- Joins the rectangular duct through which air and paper shred enter a separator to a round hose connection.
- Datum: the centre of the duct's mouth.
- Duct: 130 mm wide and 140 mm high inside. Its side walls are 1.5 mm thick and end at the mouth. Its floor and lid are 144 mm wide and run on 5 mm past the mouth.
- Hose connection: a tube of 125 mm outside and 122 mm inside diameter, in line with the duct and centred on the datum.
- Yearly number: 150.
- Flow: about 800 m³/h (estimate, to be tested) with dry shred, which must not catch at the joint.
- Load: up to 1.2 kPa inside, and the light pull of a flexible hose.

A tapered piece from round to rectangular would be smoother, but the sizes are so close that a flat plate does the job. The round hole leaves only 4 mm of duct width at each side and 9 mm above and below, and the flow goes from the smaller opening into the larger one. No edge faces the shred.

The plate is laser-cut from 1.5 mm DC01, the thickness of the duct's walls, so the welds join equal sheets. The pressure on it is only 1,200 x 0.13 x 0.14 = 22 N.

Its hole is 122 mm, equal to the tube's bore. The tube stands on the plate's face and is welded round its outside, and the inside runs through without a step. At the estimated flow the shred passes at 800 / 3,600 / 0.0117 = 19 m/s.

The plate is 140 mm high and fits between floor and lid, which stand 3.5 mm proud of it for the weld. At 144 mm wide it laps 5.5 mm past each side wall.

The model, in build123d:

```python
"""Separator inlet."""

from build123d import *

MOUTH = 130
DUCT_D = 125
FAN_LEDGE = 7
THIN = 1.5
SCROLL_H = 140
LOW = (Align.CENTER, Align.CENTER, Align.MIN)
length = MOUTH + 2 * FAN_LEDGE
width = SCROLL_H
thick = THIN
holes = [(0, 0)]
d = DUCT_D - 2 * THIN
corner = 0

with BuildPart() as piece:
    Box(length, width, thick, align=LOW)
    if corner:
        fillet(piece.edges().filter_by(Axis.Z), corner)
    if holes:
        with Locations(*holes):
            Hole(d / 2)

result = piece.part
```
